A rain wiper on an outdoor camera window needs a link between its motor and the leaf spring that carries the blade. The motor's 4 mm shaft has a 0.5 mm deep flat and ends 9 mm above the glass; the lowest 4 mm over the glass must stay free. Measured from the shaft's axis, the spring is 6 mm wide and 0.4 mm thick, lies flat at 9 mm height from 7 to 23 mm out, and has 2.9 mm holes at 10 and 16 mm; the blade's middle is at 55 mm and presses with 1.3 N. The motor gives 0.6 N m when it stalls on ice, and 200 are needed a year.

The link only has to fill the 5 mm between the free space over the glass and the spring, so it is a flat profile, laser-cut from 5 mm aluminium 6061. The bore is reamed and the threads are tapped afterwards; no bending or casting is needed.

A round hub of 14 mm surrounds the shaft and leaves 5 mm of metal for an M3 set screw, which bears on the shaft's flat. The screw enters from the side away from the blade, where a key can reach it.

The arm is 7 mm wide, 0.5 mm more than the spring on each side, and ends at 21 mm, before the spring bends down. Two M2.5 threads at 10 and 16 mm keep the spring from turning.

If the blade freezes fast, the motor pushes with 0.6 N m / 0.055 m = 11 N. At the first screw hole that makes about 13 MPa, far below the alloy's limit.

The part in CadQuery (millimetres):

```python
"""Wiper arm; z = 0 is its underside, 4 mm above the glass, on the shaft's axis."""

import cadquery as cq

WIPER_L = 21
WIPER_T = 5
WIPER_SHAFT = 4
WIPER_HUB = 7
LEAF_W = 6
LEAF_SCREW_X = (10, 16)

bar = (
    cq.Workplane("XY")
    .box(WIPER_L, LEAF_W + 1, WIPER_T, centered=(False, True, False))
    .edges("|Z and >X")
    .fillet(1)
)
set_screw = (
    cq.Workplane("YZ", origin=(-WIPER_HUB, 0, WIPER_T / 2))
    .circle(3 / 2)
    .extrude(WIPER_HUB)
)

arm = (
    cq.Workplane("XY")
    .circle(WIPER_HUB)
    .extrude(WIPER_T)
    .union(bar)
    .faces(">Z")
    .workplane(origin=(0, 0, WIPER_T))
    .hole(WIPER_SHAFT)
    .cut(set_screw)
    .faces(">Z")
    .workplane(origin=(0, 0, WIPER_T))
    .pushPoints([(x, 0) for x in LEAF_SCREW_X])
    .hole(2.5)
)

result = arm
```
